The electrics of a steam steriliser stand in the cabinet's right rear corner, beside hoses that may drip. One part must carry them and shield them from the front, the top and the vessel's side.

It stands on the floor pan and is welded to it and to the side of the rear corner post, which offers a strip 18 mm deep. Outward from that strip, the post's far cheek is at 91.5 mm and the closing side panel at 93.5 mm. The pan's edge flange is 36 mm high, with its inner face at 87.5 mm and a 4 mm bend. Free length is 315 mm, free height 620 mm.

To carry, 1.6 kg in all: power supply 215 × 115 × 30 mm, relay 80 × 50 × 68, contactor 54 × 70 × 62, terminal block 90 × 30 × 25, each with an M4 screw 7 mm beyond either end; and a 200 × 110 mm board on six M3 screws, 95 × 100 mm apart. An M16 cable gland and a 32 mm grommet lead to the vessel's side. An M4 earth stud is welded to the plate's face beside the terminal block. Yearly number: 300.

A plate with a folded front wall and a folded roof gives both the mounting face and the shield. The side panel and the corner post close the rest, but for the post's foot, which is open 18 mm deep behind the pan's floor and lets air in, and eight 5 mm vent slots in the panel, which reach 57 mm below the roof and let the units' heat out. It is laser-cut and bent from 3 mm 304, which needs no paint in a damp cabinet.

The plate is 294 mm long and 560 mm high, so the units stand in rows above one another, with the board on top. Wall and roof reach 90.5 mm out, 1 mm short of the post's cheek and 3 mm short of the panel. The tallest unit, the relay, ends 19.5 mm inside that edge. The roof also covers the wall's upper end, so the 3 mm slit left there for bending is sheltered from above.

The sheet leaves two gaps in the roof. It ends 2.5 mm short of the post's rear wall, which holds the main switch below, and the corner where the two bends meet is open over 6 × 6 mm. Left open, they would let water on the roof drip through onto live parts, so both are filled with silicone sealant once the chassis is welded in, the rear one over its whole length from the post's side to its cheek. The sealant is a neutral-curing one, as the acid from the common kind attacks contacts, and it cures before the electrics are fitted. The model below is of the sheet alone, without the sealant and the earth stud.

A notch of 8 × 40 mm at the wall's lower outer corner clears the pan's flange and its bend.

The units' screws go into threads in the plate, so no nuts are needed on the wet side; 3 mm gives M4 about four turns. Holes of 16.3 and 32 mm take the gland and the grommet.

CAD program (CadQuery, mm):

```python
"""Chassis.

x runs to the rear, y up from the pan's floor and z outward to the side panel.
z = 0 is the plate's mounting face, 3 mm out from the post's strip.
This is the sheet alone: the earth stud is welded on, and the roof's rear gap
and open front corner are filled with sealant once the chassis is welded in.
"""

import cadquery as cq

PAN_T = 4
EAR = 7
CHASSIS_ENDS = (-129, 165)
CHASSIS_H = 560
CHASSIS_DEPTH = 87.5
CHASSIS_T = 3
GEAR = {  # length, width, height, place on the chassis
    "Power supply": (215, 115, 30, 0, 300), "Heater relay": (80, 50, 68, -55, 205), "Contactor": (54, 70, 62, 50, 205), "Terminal block": (90, 30, 25, -30, 125)}
BOARD_AT = (0, 425)
BOARD_HOLES = (95, 100)
HEATER_EXIT, LOOM_EXIT, EXIT_HOLE = (122, 205), (122, 425), 32

GEAR_SCREWS = [(x + side * (length / 2 + EAR), y) for length, _, _, x, y in GEAR.values() for side in (1, -1)]
BOARD_SCREWS = [(BOARD_AT[0] + i * BOARD_HOLES[0], BOARD_AT[1] + j * BOARD_HOLES[1] / 2) for i in (1, 0, -1) for j in (1, -1)]

t, (front, back), top, deep = CHASSIS_T, CHASSIS_ENDS, CHASSIS_H, CHASSIS_DEPTH

# Base and front wall
front_sheet = (
    cq.Workplane("XZ")
    .moveTo(front, deep)
    .lineTo(front, t)
    .tangentArcPoint((front + 2 * t, -t), relative=False)
    .lineTo(back, -t)
    .lineTo(back, 0)
    .lineTo(front + 2 * t, 0)
    .tangentArcPoint((front + t, t), relative=False)
    .lineTo(front + t, deep)
    .close()
    .extrude(-(top - 2 * t))
)

# Base and top wall
top_sheet = (
    cq.Workplane("YZ", origin=(back, 0, 0))
    .moveTo(0, -t)
    .lineTo(top - 2 * t, -t)
    .tangentArcPoint((top, t), relative=False)
    .lineTo(top, deep)
    .lineTo(top - t, deep)
    .lineTo(top - t, t)
    .tangentArcPoint((top - 2 * t, 0), relative=False)
    .lineTo(0, 0)
    .close()
    .extrude(-(back - front - 2 * t))
)

corner = cq.Workplane("XY", origin=(front, top - t, t)).box(2 * t, t, deep - t, centered=False)
notch = cq.Workplane("XY", origin=(front, 0, deep - 2 * PAN_T)).box(t, 40, 2 * PAN_T, centered=False)

result = (
    front_sheet.union(top_sheet)
    .union(corner)
    .cut(notch)
    .copyWorkplane(cq.Workplane("XY"))
    .pushPoints(GEAR_SCREWS)
    .hole(4)
    .pushPoints(BOARD_SCREWS)
    .hole(3)
    .pushPoints([HEATER_EXIT])
    .hole(16.3)
    .pushPoints([LOOM_EXIT])
    .hole(EXIT_HOLE)
)
```
